When a mower's cutting deck is raised, a fixed gearbox dips into each rear corner of it, and a recess must make room there while keeping stones and grass inside. The deck is 3 mm steel, and from its top face and the outer face of the corner's skirt, the gearbox reaches up to 50 mm down and 34 mm in, between 26 mm rearward and 55 mm forward along the skirt from its point nearest the cutter's axis. The running knives pass 109 mm below the deck's top and throw stones at up to 81 m/s; 800 are needed a year, for left and right.

The recess works as a guard as much as a clearance, so it is made of 3 mm S235, as thick as the deck that it closes. It is one laser-cut blank with three walls folded up from a floor. The fourth side stays open, because the gearbox comes in there through the skirt.

Inside it is 57 mm deep, which leaves 7 mm under the gearbox at the top of the lift. It reaches 42 mm in from the skirt, 8 mm more than the gearbox. The floor's underside lies 60 mm below the deck's top, 49 mm above the knives.

At 104 mm wide, and set 10 mm forward of the skirt's point nearest the cutter's axis, it clears the gearbox by 7 mm at the nearer end. The shape is symmetrical, so the same piece fits both corners.

The walls run on past the bends to meet at the corners, where they are welded shut. It is coated with the deck.

CAD program (build123d, mm):

```python
"""Gearbox pocket. A tray, open toward +X, that is let into a rear corner of the deck; z = 0 is the underside of its floor, and its walls point to -Z."""

import math
from math import atan2, cos, degrees, radians, sin, tan
from build123d import *

SIDES = (-1, 1)  # left, right
PAN = 3
POCKET = (42, 104, 57)


def turned(point, angle, origin=(0, 0)):
    """A point of the x-z plane, turned from x toward z and set off from origin."""
    a = radians(angle)
    return origin[0] + point[0] * cos(a) - point[1] * sin(a), origin[1] + point[0] * sin(a) + point[1] * cos(a)


def beside(points, by):
    """The polyline that runs parallel to points, on their left."""
    ways = [atan2(b[1] - a[1], b[0] - a[0]) for a, b in zip(points, points[1:])]
    turns = [(a, (b - a + math.pi) % math.tau - math.pi) for a, b in zip(ways[:1] + ways, ways + ways[-1:])]
    return [turned((0, by / cos(turn / 2)), degrees(way + turn / 2), point) for point, (way, turn) in zip(points, turns)]


def folded(points, t, r=None):
    """The section of a sheet whose middle follows points; every inside radius is r, or one thickness."""
    left, right, r = beside(points, t / 2), beside(points, -t / 2), r or t
    with BuildSketch() as section:
        Polygon(*right, *left[::-1], align=None)
        for a, b, c, *corners in zip(points, points[1:], points[2:], left[1:], right[1:]):
            turns_left = (b[0] - a[0]) * (c[1] - b[1]) > (b[1] - a[1]) * (c[0] - b[0])
            for corner, radius in zip(corners, (r, r + t) if turns_left else (r + t, r)):
                fillet(section.vertices().sort_by_distance((*corner, 0))[0], radius)
    return section.sketch


def flange(a, b, t, depth, angle=90):
    """A flange folded down from the edge a-b of a sheet whose top is z = 0 and which lies left of that edge."""
    way = Vector(b[0] - a[0], b[1] - a[1])
    corner = (1.5 * t * tan(radians(angle / 2)), -t / 2)
    section = folded([(-1, -t / 2), corner, turned((depth - t / 2, 0), -angle, corner)], t)
    with BuildPart() as leg:
        extrude(Plane(a, x_dir=(way.Y, -way.X, 0), z_dir=-way) * section, amount=way.length, dir=way.normalized())
    return leg.part


reach, width, depth = POCKET
back, side, wing = PAN - reach, width / 2 - PAN, PAN - 0.3
corners = (0, side), (back, side), (back, -side), (0, -side)
with BuildPart() as pocket:
    with BuildSketch():
        Polygon(*corners, align=None)
    extrude(amount=-PAN)
    for a, b in zip(corners, corners[1:]):
        add(flange(a, b, PAN, depth + PAN))
    with BuildSketch(Plane.XY.offset(-2 * PAN - 1)):  # the walls run on to meet in the corners, where they are welded
        with Locations((-reach - PAN / 2, 0)):
            Rectangle(PAN, 2 * (side + wing))
        with Locations(*((back, s * (width + PAN) / 2) for s in SIDES)):
            Rectangle(2 * wing, PAN)
    extrude(amount=PAN + 1 - depth)

result = pocket.part
```
